The back of a robot's elbow motor, 35 mm across, stands 8 mm out of its round housing and gives off up to 2.8 W; this cap covers it against fingers while letting the heat out. Taking the housing's face and the motor's axis as datum, the housing is 39.2 mm across, with a flat shoulder 35 mm wide that rises to 22 mm above the axis and has holes for 2.2 mm thread-forming screws at 14.2 mm to each side, 17.5 mm up. A second motor's cover, a cylinder of 14.7 mm radius, lies across the top with its axis parallel to the face, 16.5 mm out and 29.5 mm above the motor's axis, and ends 5 mm past that axis. The cap is used in classrooms, at 3,000 a year.

Hands are the only load here, so I choose a thin ABS cup with walls of about 1.6 mm, moulded in two plates. It is 39 mm across at the mouth, just inside the housing's edge, and 12.5 mm deep, which leaves 2.9 mm of air behind the motor.

The second motor's cover would cut into the cup's upper edge. I scoop the cap to a 15 mm radius about that cover's axis, so the two run 0.3 mm apart. The scoop breaks through the wall, and the neighbouring cover fills the opening except for a gap some 3 mm wide past its end.

Nine radial slots, 1 mm wide, let the heat out of the end wall. The three upward places stay solid, because the scoop comes there. A flange 1.8 mm thick spreads over the housing's shoulder and carries both screws beside the cup.

The model, in FreeCAD:

```python
"""Elbow motor cap. The origin lies on the elbow's axis, 12 mm inside the housing's face and 9.5 mm above the motor's axis; y points out of the housing and z up."""

import math
import FreeCAD as App
import Part
from FreeCAD import Vector

TUBE_Z = 20  # forearm line above the elbow axis
CLEAR = {1.6: 1.9, 1.7: 2, 2: 2.4, 2.2: 2.6, 2.9: 3.3, 3: 3.4}

X = Vector(1, 0, 0)
Y = Vector(0, 1, 0)

LOBE = (0, -9.5)
LOBE_R = 19.8
LOBE_Y1 = 12
CAP_SCREWS = [(s * 14.2, 8) for s in (1, -1)]
CAP_Y = 24.5


def belt_centres(teeth, big, small):
    """Distance between two pulleys under an endless belt of 2 mm pitch."""
    r1, r2, c = big / math.pi, small / math.pi, 30
    for _ in range(20):
        a = math.asin((r1 - r2) / c)
        c = (2 * teeth - r1 * (math.pi + 2 * a) - r2 * (math.pi - 2 * a)) / (2 * math.cos(a))
    return c


ROLL_BELT = (53, 32, 16)  # teeth of belt, tube pulley and motor pulley
ROLL_MOTOR = (belt_centres(*ROLL_BELT), TUBE_Z)
POD_R = 14.7


def cap_room():
    y0, y1 = LOBE_Y1 - 1, CAP_Y - 1.6
    return Part.makeCone(LOBE_R - 1.85, LOBE_R - 2.1, y1 - y0, Vector(LOBE[0], y0, LOBE[1]), Y)


cap = Part.makeCone(LOBE_R - 0.3, LOBE_R - 0.55, CAP_Y - LOBE_Y1, Vector(LOBE[0], LOBE_Y1, LOBE[1]), Y)
cap = cap.makeFillet(0.8, [e for e in cap.Edges if e.CenterOfMass.y > CAP_Y - 0.1])

flange = Part.makeBox(2 * 16.8, 1.8, 12.2 + 3, Vector(-16.8, LOBE_Y1, -3))
corners = [e for e in flange.Edges if e.CenterOfMass.z > 12.1 and abs(e.CenterOfMass.x) > 16.7]
flange = flange.makeFillet(3, corners)
cap = cap.fuse(flange).removeSplitter()

motor = Part.makeCylinder(POD_R + 0.3, 50, Vector(-25, *ROLL_MOTOR), X)
screws = [Part.makeCylinder(CLEAR[2.2] / 2, 20, Vector(x, 0, z), Y) for x, z in CAP_SCREWS]
cap = cap.cut([cap_room(), motor] + screws)

slot = Part.makeBox(7, 6, 1, Vector(LOBE[0] + 9, 20, LOBE[1] - 0.5))
cap = cap.cut([slot.rotated(Vector(LOBE[0], 0, LOBE[1]), Y, a) for a in range(-30, 211, 30)])

result = cap.removeSplitter()
Part.show(result)
```
